- Job: catch the emulsion and sludge that leave the work, and lead them into the gutter of the moving table.
- Datum: the table's middle; heights from this part's underside.
- Table rim: 578 x 870 mm outside. The gutter opening in it is 544 x 816 mm with 12 mm corners. The clamping face inside stands 5 mm above the datum.
- M4 threads in the rim: x ±281 at y 0, ±130, ±260 and ±390; x 0 at y ±418. A 2 mm seal lies between.
- Plates 1.52 mm thick close both ends. Their outer faces are at y ±431; they run from x -300 to +345 and are 54 mm high at the right.
- A fixed arm crosses the left edge 14 mm above the datum. At the end of travel a column foot comes to x -323.
- Flow: up to 6 l/min.
- 60 a year.

This is a floor with two upturned edges, laser cut from 1.52 mm DC01 and bent twice. Separate plates close the ends, so no folded corner has to be made tight. They are welded on before powder coating, which then covers the seams too.

The window is 544 x 816 mm with 12 mm corners, the same as the gutter, so emulsion falls straight in and the clamping face stands free.

The left lip is only 11 mm high, because the fixed arm crosses 14 mm above the underside; 3 mm remain. That edge lies at x -300, 23 mm short of the column foot at the end of travel. The right rim rises 54 mm and ends level with the end plates.

Sixteen 4.5 mm holes match the table's threads. Along the sides their centres lie 9 mm from the window, which leaves 6.75 mm of sheet beside each hole.

CAD program (CadQuery, mm):

```python
"""Tray. The floor with its right-hand rim and the low lip that the lower arm passes over."""

import cadquery as cq

SHEET = 1.52  # 16 gauge, bent at a radius of one thickness
CLEARANCE = 4.5  # M4

TABLE_HALF = (289, 435)
GUTTER_HALF = (272, 408)
TRAY_X, TRAY_HALF, TRAY_RIM, TRAY_LIP = (-300, 345), 431, 54, 11
TRAY_SCREWS = [(x, y) for x in (8 - TABLE_HALF[0], TABLE_HALF[0] - 8) for y in range(-390, 391, 130)] + [
    (0, y) for y in (-GUTTER_HALF[1] - 10, GUTTER_HALF[1] + 10)
]

x0, x1 = TRAY_X

# The folded sheet: inside bends first, then the outside ones
tray = (
    cq.Workplane("XZ")
    .polyline([
        (x0, TRAY_LIP),
        (x0, 0),
        (x1, 0),
        (x1, TRAY_RIM),
        (x1 - SHEET, TRAY_RIM),
        (x1 - SHEET, SHEET),
        (x0 + SHEET, SHEET),
        (x0 + SHEET, TRAY_LIP),
    ])
    .close()
    .extrude(TRAY_HALF - SHEET, both=True)
    .edges("|Y").edges(">>Z[1]").fillet(SHEET)
    .edges("|Y").edges("<Z").fillet(2 * SHEET)
)

# The gutter opening
opening = (
    cq.Workplane("XY")
    .rect(2 * GUTTER_HALF[0], 2 * GUTTER_HALF[1])
    .extrude(SHEET)
    .edges("|Z").fillet(12)
)

# Clearance holes
holes = cq.Workplane("XY").pushPoints(TRAY_SCREWS).circle(CLEARANCE / 2).extrude(SHEET)

result = tray.cut(opening).cut(holes)
```
